In an RJ45 jack, eight spring contacts need their roots held in one insulating piece that slides into the jack's body from behind. The bay runs from 9.95 to 17.6 mm behind the jack's face. It is 10 mm wide at board level, with a groove in each side, 1 to 2.5 mm above the board, that widens it to 12.4 mm; higher up, the contacts need the room above 4 mm, as a plug presses them down. These widths and heights are those at the bay's front end; a draft of 0.5 degrees a side opens it towards the rear. The roots are upright, 1.1 mm wide and 0.5 mm thick. From the middle, right positive seen from the front, they stand at 2.55, -0.51 and -3.57 mm in a row 13.2 mm deep, at 1.53 and -1.53 mm in one at 14.6 mm, and at 3.57, 0.51 and -2.55 mm in one at 16 mm. A plug presses each contact with up to 2 N, 7.5 mm behind the face. The tails are then soldered into the board. Yearly quantity: 720,000.

The longest lever is 16 - 7.5 = 8.5 mm, so a root must resist 2 x 8.5 = 17 N·mm without working loose, and do so next to hot solder. I use PBT-GF30 V0, which is stiff and stands the heat better than an unfilled plastic.

The block is 2.5 mm high. Over that height the moment becomes a couple of at least 17 / 2.5 = 7 N. A taller block would grip better but shorten the free spring above it.

Each root is pressed into a straight slot of 1.04 x 0.5 mm, so it is 0.06 mm wider than its slot and stays put until it is soldered. The slots go right through, and the mould draws along them. With three rows there are 2 mm of plastic between slots in a row and 0.9 mm between rows.

Wings 1.2 mm wide and 1.5 mm thick slide in the body's grooves and stop the block from lifting when the contacts are pressed.

The part in FreeCAD (millimetres):

```python
"""Contact carrier. The eight contacts are stitched into its slots; its wings slide into the housing from behind."""

import FreeCAD as App
import Part
from FreeCAD import Vector

stop_y = 8.45
pin_pitch = 1.02
pin_xs = {n: (4.5 - n) * pin_pitch for n in range(1, 9)}
jack_rear = 17.6
stop_t = 1.5
carrier_w, carrier_h, wing_w, wing_z = 10, 2.5, 12.4, 1
contacts = {"Short": ((1, 4, 7), -pin_pitch, 13.2, 48, (1.1, 2.9), 0.55),
            "Straight": ((3, 6), 0, 14.6, 30, (1.1, 2.9), 0.7),
            "Long": ((2, 5, 8), pin_pitch, 16, 2, (2, 3.8), 0.72)}
contact_t = 0.5
shank_w = 1.1
tails = {n: (pin_xs[n] + step, row) for pins, step, row, *_ in contacts.values() for n in pins}
stitch = 0.06  # a contact's shank is so much wider than its slot

carrier_front = stop_y + stop_t
carrier_l = jack_rear - carrier_front

wings = Part.makeBox(wing_w, carrier_l, carrier_h - wing_z,
                     Vector(-wing_w / 2, carrier_front, wing_z))
slot_w = shank_w - stitch
slots = [Part.makeBox(slot_w, contact_t, carrier_h,
                      Vector(x - slot_w / 2, y - contact_t / 2, 0))
         for x, y in tails.values()]
carrier = Part.makeBox(carrier_w, carrier_l, carrier_h,
                       Vector(-carrier_w / 2, carrier_front, 0))
carrier = carrier.fuse(wings).cut(Part.makeCompound(slots)).removeSplitter()

result = carrier
Part.show(result)
```
